This part carries a complete 15 kV fuse cutout on a pole: it grips the middle of the insulator's 20 mm glass-fibre rod and reaches back to a crossarm bracket with a level face and one half-inch (12.7 mm) bolt. The rod leans 18° forward from the vertical; measured square to the rod and along it from the grip's middle, the bolt's centre lies 108 mm behind and 13 mm below. A hookstick may pull down with 200 N at 307 mm ahead of the bolt, weight and jumpers add up to 20 N m, and rubber moulded over the grip leaves it 34 mm of diameter; the site is coastal, and 30,000 are needed a year.

Grip, arm and pad are one drop forging in S355: there is no weld in the load path, and the steel is ductile enough to crimp on the rod.

The sleeve is 40 mm long and 33 mm across at its middle, falling to 29.5 mm at the ends with 5° of draft to both sides. Its 20.24 mm bore slides along the rod before crimping, helped by a countersink at one end.

A round arm of 19 mm leaves the sleeve, so the rubber can close round it without corners. Behind the rubber it flattens into a pad 30 mm wide and 9 mm thick, turned by 18° so that it lies level on the bracket. At the pad's root the hookstick gives 200 N × 280 mm = 56 N m; with the other 20 N m that is about 200 MPa, against 355 MPa yield. The 14 mm hole passes the half-inch bolt with play for zinc, and its weaker section is clamped to the bracket.

CAD program (CadQuery, mm):

```python
"""Centre fitting."""

from math import cos, radians, sin, tan
import cadquery as cq

TILT = 18
FORGE_DRAFT = 5
CRIMP_BORE, CRIMP_LEAD = 20.24, 22  # the fittings slide over the rod and are then crimped down on it
SLEEVE_D = 33
SLEEVE_L = 40
ARM_D, ARM_KNEE, PAD_ROOT = 19, -58, (-82, -4.5)
PAD_L, PAD_W, PAD_T, PAD_HOLE = 27, 30, 9, 14  # takes the M12 or 1/2 inch bolt of an IEEE C37.42 crossarm bracket

# section plane at the root of the pad, its normal pointing back up the arm
PAD = cq.Plane(
    origin=(PAD_ROOT[0], 0, PAD_ROOT[1]),
    xDir=(0, 1, 0),
    normal=(cos(radians(TILT)), 0, sin(radians(TILT))),
)


def centre_forging():
    # drafted sleeve, parted at mid height
    end = SLEEVE_D / 2 - SLEEVE_L / 2 * tan(radians(FORGE_DRAFT))
    sleeve = (
        cq.Workplane("XZ")
        .polyline([
            (0, -SLEEVE_L / 2),
            (end, -SLEEVE_L / 2),
            (SLEEVE_D / 2, 0),
            (end, SLEEVE_L / 2),
            (0, SLEEVE_L / 2),
        ])
        .close()
        .revolve(360, (0, 0, 0), (0, 1, 0))
        .faces("|Z").edges().fillet(2)
    )

    # round arm, the circle starting on its lower diagonal
    knee = cq.Plane(origin=(ARM_KNEE, 0, 0), xDir=(0, -1, -1), normal=(1, 0, 0))
    bar = cq.Workplane(knee).circle(ARM_D / 2)

    y, z = PAD_W / 2 - 1.5, PAD_T / 2
    flat = (
        cq.Workplane(PAD)
        .moveTo(y, -z)
        .threePointArc((PAD_W / 2, 0), (y, z))
        .lineTo(-y, z)
        .threePointArc((-PAD_W / 2, 0), (-y, -z))
        .close()
    )
    neck = cq.Solid.makeLoft([bar.val(), flat.val()], True)

    # blend the arm into the sleeve
    body = (
        sleeve.union(bar.extrude(-ARM_KNEE))
        .edges(cq.selectors.BoxSelector(
            (-SLEEVE_D, -SLEEVE_D / 2, -SLEEVE_D / 2),
            (0, SLEEVE_D / 2, SLEEVE_D / 2),
            boundingbox=True,
        ))
        .fillet(2)
    )

    # rounded end of the pad
    eye = (
        cq.Workplane(PAD).workplane(offset=-PAD_L)
        .moveTo(0, -z)
        .lineTo(y, -z)
        .threePointArc((PAD_W / 2, 0), (y, z))
        .lineTo(0, z)
        .close()
        .revolve(180, (0, 0, 0), (0, 1, 0))
    )
    return body.union(cq.Workplane(obj=neck)).union(flat.extrude(-PAD_L)).union(eye)


bore = CRIMP_BORE

part = (
    centre_forging()
    .faces("<Z").workplane(origin=(0, 0, -SLEEVE_L / 2))
    .cskHole(bore, CRIMP_LEAD, 90)
)

eye_centre = PAD.toWorldCoords((0, 0, -PAD_L))
bolt = (
    cq.Workplane(cq.Plane(origin=eye_centre, xDir=PAD.zDir, normal=PAD.yDir))
    .circle(PAD_HOLE / 2)
    .extrude(10, both=True)
)

result = part.cut(bolt)
```
